A model tank's exhaust blows real smoke, so the pipe is hollow and split lengthwise. This is the half away from the hull. In mm: height from the hull plate, and distance up the plate from the smoke inlet.

1. It closes on the other half at height 11.3. That half's outside radius at the seam is 8 from -3.3 to 10, 5 at 17.5, 6.5 on two rings between 19 and 23, and 3.5 at 47; a 61° bend of 15 radius then turns away from the plate. Inside radius: 6.3 at the inlet, 3.4 at 17.2, 2.2 at the mouth.
2. An M2 screw from inside the hull comes through the seam at 8 and stands 4.7 beyond it. No screw may show outside.
3. A guard arches over the lower end, its inside 22.3 high at the crown.
4. Smoke must pass freely and the seam stay tight.
5. Yearly: 2,000.

Split along its centre line, the pipe becomes an open trough that a die can form and release straight out of the seam. No core has to follow the bend. I cast it in A380, which takes the same paint as the hull.

The outside repeats the other half's radii so that the seam disappears. The wall is 1.7 mm at the body and 1.3 mm at the mouth. The body's crown reaches 19.3 mm from the plate, 3 mm under the guard.

One hidden screw holds the half. It enters a post that stands in the smoke chamber, 4.2 mm across at the seam and 4.8 at its root, so it draws from the die. At the seam the post leaves 4.2 mm on each side for smoke. The tapped hole is 6.7 mm deep with 8 mm of metal above the seam, so it does not break through. A single screw would let the half turn; epoxy along the seam stops that and seals it.

CAD program (CadQuery, mm):

```python
"""Exhaust rear half."""

import cadquery as cq

PITCH = {2: 0.4, 2.5: 0.45, 3: 0.5, 4: 0.7}  # ISO metric coarse
PLATE = 4
NIPPLE_UP = 50
EXHAUST_SCREW_UP = 58
PIPE_AXIS = 11.3
PIPE_OUTSIDE = [(0, -5.6), (6, -5.3), (8, -3.3), (8, 10), (5, 17.5), (5, 18.8), (6.5, 19.2), (6.5, 20.6), (5.8, 21.1), (6.5, 21.6), (6.5, 23), (4.7, 23.4), (3.5, 47)]
PIPE_INSIDE = [(2.2, 47), (3.4, 17.2), (6.3, 9.7), (6.3, -2.6), (5.3, -3.6), (0, -3.9)]
PIPE_BEND_R, PIPE_BEND = 15, 61
POINT = 0.3  # length of a 118 degree drill point, in diameters


def tapped(at, size, engaged):
    """A tapped hole for a screw that goes in this far."""
    pitch = PITCH[size]
    thread = round(engaged + 2 * pitch, 1)
    d = round(size - pitch, 2)
    depth = round(thread + 1.5 * pitch + POINT * size, 1)
    outline = [(0, 0), (size / 2, 0), (size / 2, thread), (d / 2, thread), (d / 2, depth - POINT * d), (0, depth)]
    return cq.Workplane("XZ", origin=at).polyline(outline).close().revolve(360, (0, 0), (0, 1))


def pipe_half(outside=PIPE_OUTSIDE, inside=PIPE_INSIDE):
    """Half of the pipe, cut along its centre line: away from the plate. y = 0 is the smoke inlet's axis."""
    top = outside[-1][1]
    r_out, r_in = outside[-1][0], inside[0][0]
    straight = (
        cq.Workplane("XY", origin=(0, 0, PIPE_AXIS))
        .polyline(outside + inside)
        .close()
        .revolve(180, (0, 0), (0, -1))
    )
    mouth = (
        cq.Workplane("XZ", origin=(0, top, PIPE_AXIS))
        .moveTo(r_out, 0)
        .threePointArc((0, r_out), (-r_out, 0))
        .lineTo(-r_in, 0)
        .threePointArc((0, r_in), (r_in, 0))
        .close()
    )
    bend = mouth.revolve(PIPE_BEND, (0, PIPE_BEND_R), (1, PIPE_BEND_R))
    return straight.union(bend)


screw_at = (0, EXHAUST_SCREW_UP - NIPPLE_UP, PIPE_AXIS)
boss = cq.Workplane(obj=cq.Solid.makeCone(2.1, 2.4, 7, pnt=cq.Vector(*screw_at)))

result = pipe_half().union(boss).cut(tapped(screw_at, 2, 20 - PLATE - PIPE_AXIS))
```
